A steering shaft runs in two ball bearings, and a spacer between them keeps their inner rings apart while a nut clamps the whole stack.

- Shaft: 20 mm in diameter.
- Bearings: 6004, 20 × 42 × 12 mm. The inner rings are about 27 mm across.
- The outer rings rest on housing shoulders 24 mm apart. The inner rings must keep the same distance, or the balls are loaded sideways.
- The housing's bore between the bearings is 35 mm.
- Clamping force: about 12 kN.
- The spacer turns with the shaft and must slide on by hand.
- Both bearings are sealed, and the space between them stays dry.
- Ten pieces cover a year.

Length is what matters: 24 mm, equal to the distance between the housing's shoulders, with square end faces. Turning from bar gives both.

The bore is 20.5 mm. It slides over the shaft with 0.25 mm all round, and leaves the bearings to do the centring. The outside is 26 mm, just under the inner rings' 27 mm, so the spacer presses on the rings alone and can't rub on the seals. It also stays 4.5 mm clear of the housing.

Chamfers of 0.5 mm on all edges keep burrs off the bearing faces. They leave a contact ring from 21.5 to 25 mm, or 128 mm². The clamping force presses on it with 12,000 / 128 = 94 MPa, which S235 carries without heat treatment. In the dry space it needs no coating, which would only disturb the length.

The model, in build123d:

```python
"""Stem spacer."""

import math
from functools import cache
from build123d import *

LEAD_IN = 0.5  # chamfer on turned edges


def corners(points, radius, closed=False):
    """Straights and arcs through a line of points; radius is one number, or one for each point."""
    points = [Vector(*p) for p in points]
    radii = radius if isinstance(radius, (list, tuple)) else [radius] * len(points)
    turns = []
    for k, p in enumerate(points):
        if not radii[k] or not closed and k in (0, len(points) - 1):
            turns.append([p])
            continue
        back, on = (points[k - 1] - p).normalized(), (points[(k + 1) % len(points)] - p).normalized()
        half = math.radians(back.get_angle(on)) / 2
        run = radii[k] / math.tan(half)
        turns.append([p + back * run, p + (back + on).normalized() * (radii[k] / math.sin(half) - radii[k]), p + on * run])
    edges = []
    for k, turn in enumerate(turns):
        if len(turn) == 3:
            edges.append(Edge.make_three_point_arc(*turn))
        after = turns[(k + 1) % len(turns)][0]
        if (closed or k + 1 < len(turns)) and (after - turn[-1]).length > 1e-6:
            edges.append(Edge.make_line(turn[-1], after))
    return Wire(edges)


def outline(points, radius=0):
    """A flat face with rounded corners."""
    turning = sum(a[0] * b[1] - a[1] * b[0] for a, b in zip(points, [*points[1:], points[0]]))
    if turning < 0:
        points, radius = points[::-1], radius[::-1] if isinstance(radius, (list, tuple)) else radius
    return Face(corners(points, radius, closed=True))


def contour(steps, inside=False):
    """(radius, z) points of a turned face. steps: the first z, then (diameter, up to z) or (diameter, end diameter, up to z). Edges get a lead-in."""
    z, points = steps[0], []
    for *diameters, end in steps[1:]:
        points += [p for p in ((diameters[0] / 2, z), (diameters[-1] / 2, end)) if p not in points[-1:]]
        z = end
    metal = 1e3 if inside else 0
    points = [Vector(*p) for p in [(metal, steps[0]), *points, (metal, z)]]
    result = []
    for a, p, b in zip(points, points[1:], points[2:]):
        turn = (p - a).normalized().cross((b - p).normalized()).Z * (-1 if inside else 1)
        size = min(LEAD_IN, (p - a).length / 2, (b - p).length / 2)
        result += [p + (a - p).normalized() * size, p + (b - p).normalized() * size] if turn > 0.99 else [p]
    return [(round(p.X, 4), round(p.Y, 4)) for p in result]


def half_section(outside, bore=None):
    """Half of a turned piece, to be revolved about z."""
    skin = contour(outside)
    core = contour(bore, True) if bore else [(0, skin[0][1]), (0, skin[-1][1])]
    return Plane.XZ * outline(skin + core[::-1])


def turned(outside, bore=None):
    with BuildPart() as piece:
        revolve(half_section(outside, bore), Axis.Z)
    return piece.part


BEARINGS = {"6003": (17, 35, 10), "6004": (20, 42, 12), "6005": (25, 47, 12), "6006": (30, 55, 13), "6202": (15, 35, 11)}
STEM_BEARING_Z, STEM_BEARING_W = (22, 58), BEARINGS["6004"][2]
STEM_SPACER = ([STEM_BEARING_Z[0] + STEM_BEARING_W, (26, STEM_BEARING_Z[1])], [STEM_BEARING_Z[0] + STEM_BEARING_W, (20.5, STEM_BEARING_Z[1])])


@cache
def make_stem_spacer():
    return turned(*STEM_SPACER)


result = make_stem_spacer()
```
